A laboratory cabinet has its mains inlet, power switch, two hose fittings and a cord clamp in a recess in the side of its steel base. Please design the recess's lining, which also keeps hands off the wiring behind.

Datum: centre of the opening in the base's side wall, on the wall's inner face. The opening is 350 long and 52 high. Floor: 38 below. Narrow lip: 38 above. Deck: 40 above. Screw collars stand 210 to either side; keep within 205.

A floor slot, 8 to 48 inward and 160 to either side, lets cord and hose out and must open into the recess. A cover closes the recess 3 outside the datum. The angled plug needs 45 of depth and about 40 N to push in.

Snap-in bodies: inlet 31 × 27, switch 12.7 × 19, for thin panels. Fittings: M10. Clamp screw: M4. Dry room, 2,000 a year.

The recess has to be deep enough for the plug and lie behind the whole floor slot. I set its back 52 mm inward, 4 mm behind the slot's far edge, which leaves 55 mm to the cover.

Floor and deck already close it below and above, so the lining needs only a back and two ends. It is one piece of 1 mm DC01, punched and bent into a channel 70 high. The ends stand 3 mm outside the opening. Flanges 18 mm wide lie on the base's wall for spot welds and stop at 196, clear of the collars. It is powder coated after welding.

The inlet's cut-out is 31.2 × 27.2, the switch's 13 × 19.3, and the fittings get 10.5 mm holes. The coat puts about 0.07 mm on each edge, which leaves the switch's cut-out 12.86 × 19.16. Punched 12.8 × 19.1, it would end at 12.66 × 18.96, too small for its body. The clamp's M4 thread is in a drawn collar, 2.1 mm long in all, 88 mm along from the inlet so that a pull on the cord stops there.

The weak spot is the back, 356 long, which gives when the plug is pushed in. Flat, it would give too much: with I = 70 × 1³ / 12 = 5.8 mm⁴, 40 N at the inlet bends it over 7 mm even if both ends are held rigid. So the back's upper and lower edges are folded 10 mm toward the wiring, away from the floor slot. The folds stop 4 mm short of the end bends, and a notch 3 mm wide and 3 mm deep at each of their ends keeps the sheet from tearing there. That raises I to about 480 mm⁴, and 440 mm⁴ at the inlet's cut-out. The short flat pieces beyond the folds can act as hinges, so I count the ends as free to turn: 40 × 198² × 158² / (3 × 210 000 × 440 × 356) = 0.4 mm. How far the back gives under the plug is still to be tested.

The part in FreeCAD (millimetres):

```python
"""Switch bay.

The origin is on the back's front face, 52 inward from the brief's datum. X points out of the recess, Y along it and Z up.
"""

import math

import FreeCAD as App
import Part
from FreeCAD import Vector

WIDTH = 620
SHEET = 1
BASE_T = 2
SIDE = WIDTH / 2
INNER = SIDE - SHEET
COLLAR_H = {3: 1.0, 4: 1.1, 5: 1.3}
COVER_Y = 320
BAY_X = 255
BAY_Z = 65
BAY_L = 350
SWITCH_Y, INLET_Y, BARBS, BAY_CLIP = 190, 340, [(260, BAY_Z), (300, BAY_Z)], (428, BAY_Z)


def cylinder(y, d, depth=3):
    return Part.makeCylinder(d / 2, depth, Vector(0, y, 0), Vector(-1, 0, 0))


def window(y, w, h, depth=3):
    return Part.makeBox(depth, w, h, Vector(-depth, y - w / 2, -h / 2))


def rounded(corners):
    """Closed face through (point, radius) corners."""
    stops = []
    for i, (point, r) in enumerate(corners):
        if not r:
            stops.append([point])
            continue
        u = (corners[i - 1][0] - point).normalize()
        v = (corners[(i + 1) % len(corners)][0] - point).normalize()
        angle = u.getAngle(v) / 2
        first = point + u * (r / math.tan(angle))
        middle = point + (u + v).normalize() * (r / math.sin(angle) - r)
        last = point + v * (r / math.tan(angle))
        stops.append([first, middle, last])
    edges = []
    for stop, following in zip(stops, stops[1:] + stops[:1]):
        if len(stop) == 3:
            edges.append(Part.Arc(*stop).toShape())
        edges.append(Part.LineSegment(stop[-1], following[0]).toShape())
    return Part.Face(Part.Wire(edges))


def bent(points, t, start, end, r=None):
    """Bent sheet along Z. The metal lies to the left of the points; r is the inside radius."""
    line = [Vector(x, y, start) for x, y in points]
    normals = [Vector(a.y - b.y, b.x - a.x, 0).normalize() for a, b in zip(line, line[1:])]
    pairs = list(zip(normals[:1] + normals, normals + normals[-1:]))
    far = [point + (m + n) * (t / (1 + m.dot(n))) for point, (m, n) in zip(line, pairs)]
    near_r, far_r = [0], [0]
    for m, n in pairs[1:-1]:
        more = (t, 0) if m.cross(n).z > 0 else (0, t)
        near_r.append((r or t) + more[0])
        far_r.append((r or t) + more[1])
    near_r.append(0)
    far_r.append(0)
    section = rounded(list(zip(line, near_r)) + list(zip(far, far_r))[::-1])
    return section.extrude(Vector(0, 0, end - start))


half, out = BAY_L / 2 + 3, INNER - BASE_T - BAY_X
bay = bent([(out, -half - 18), (out, -half), (0, -half), (0, half), (out, half), (out, half + 18)], SHEET, -35, 35)

# The back's upper and lower edges are folded toward the wiring, with a notch at each end of a fold
fold_l = 2 * (half - SHEET - 4)  # stops 4 short of the end bends
for z in (-35, 32):
    bay = bay.cut(Part.makeBox(3, fold_l + 6, 3, Vector(-3, -fold_l / 2 - 3, z)))
back = bent([(-10, -35), (0, -35), (0, 35), (-10, 35)], SHEET, -fold_l / 2, fold_l / 2)
back.rotate(Vector(0, 0, 0), Vector(1, 0, 0), 90)
bay = bay.fuse(back).removeSplitter()

bay = bay.cut(window(SWITCH_Y - COVER_Y, 13, 19.3))  # with room for the coat
bay = bay.cut(window(INLET_Y - COVER_Y, 31.2, 27.2))  # IEC 60320 C14 with fuse drawer
for y, z in BARBS:
    bay = bay.cut(cylinder(y - COVER_Y, 10.5))

# Extruded and tapped hole
clip_y, clip_d = BAY_CLIP[0] - COVER_Y, 4
collar_h = SHEET + COLLAR_H[clip_d]
bay = bay.fuse(cylinder(clip_y, clip_d + SHEET, collar_h)).removeSplitter()
bay = bay.cut(cylinder(clip_y, clip_d, collar_h))

result = bay
Part.show(result)
```
